- Where: in the joint between two hollow castings of a robot's forearm, which are bolted face to face.
- Purpose: seal that joint against dust and splashing water, and hold the lines that pass through it. Behind this point they twist by up to 157° either way, and the twist must not reach the plugs ahead.
- Seat: a round recess 104 mm in diameter. When the joint is closed, 3.4 mm of depth is left. The openings on the two sides are 94 and 92 mm in diameter.
- Lines: five leads of 5 mm, one earth wire of 3 mm and one air tube of 6 mm.
- The lines arrive with their end fittings already on, the largest 19 mm across, and go through one by one.
- Some grease may be present.
- 400 a year.

A flat rubber disc can do both jobs, so I have it cut from 4 mm nitrile sheet by water jet, which needs no tool and is cheap at 400 a year. A steel-rule die will not do: its bent blades cannot follow a 2 mm slit that swells by only 0.2 mm on either side at the earth wire's hole. Nitrile stands the grease.

The disc is 103.4 mm in diameter and drops into the 104 mm recess. Closing the joint squeezes its rim from 4 to 3.4 mm, or 15 %, between the two castings. That is the seal.

Each line has its own hole, 0.6 mm smaller than the line, so the rubber grips it and the twist stays behind. The seven holes are spread over the disc to leave rubber between them.

A finished socket cannot pass a 4.4 mm hole, so a slit 22 mm long and 2 mm wide runs through each one and stretches open for the fitting. The slits stay slightly open beside the lines. I accept that, because both sides are closed rooms and only the rim keeps weather out.

CAD program (FreeCAD, mm):

```python
"""Lead grommet. Squeezed between the forearm's two castings, it seals their joint and grips the lines, so that they twist only behind it; their end fittings are pushed through its slits."""

import FreeCAD as App
import Part
from FreeCAD import Vector

WRIST_LEAD = 5
AIR_TUBE = 6
EARTH_WIRE = 3
WRIST_LINES = (WRIST_LEAD, WRIST_LEAD, WRIST_LEAD, EARTH_WIRE, WRIST_LEAD, WRIST_LEAD, AIR_TUBE)
JOINT_PILOT = 104
GROMMET = 4
GROMMET_WAYS, GROMMET_GRIP, GROMMET_SLIT = [(22, 8), (14, 32), (-8, 24), (-26, -8), (-6, -26), (22, -8), (-22, 12)], 0.6, (22, 2)


def disc(d, x=0, y=0):
    return Part.makeCylinder(d / 2, GROMMET, Vector(x, y, 0))


def slot(length, width, x=0, y=0):
    r = width / 2
    h = length / 2 - r
    a, b = Vector(x - h, y - r, 0), Vector(x + h, y - r, 0)
    c, d = Vector(x + h, y + r, 0), Vector(x - h, y + r, 0)
    wire = Part.Wire([
        Part.LineSegment(a, b).toShape(),
        Part.Arc(b, Vector(x + h + r, y, 0), c).toShape(),
        Part.LineSegment(c, d).toShape(),
        Part.Arc(d, Vector(x - h - r, y, 0), a).toShape(),
    ])
    return Part.Face(wire).extrude(Vector(0, 0, GROMMET))


part = disc(JOINT_PILOT - 0.6)
for d, spot in zip(WRIST_LINES, GROMMET_WAYS):
    part = part.cut(disc(d - GROMMET_GRIP, *spot)).cut(slot(*GROMMET_SLIT, *spot))

result = part.removeSplitter()
Part.show(result)
```
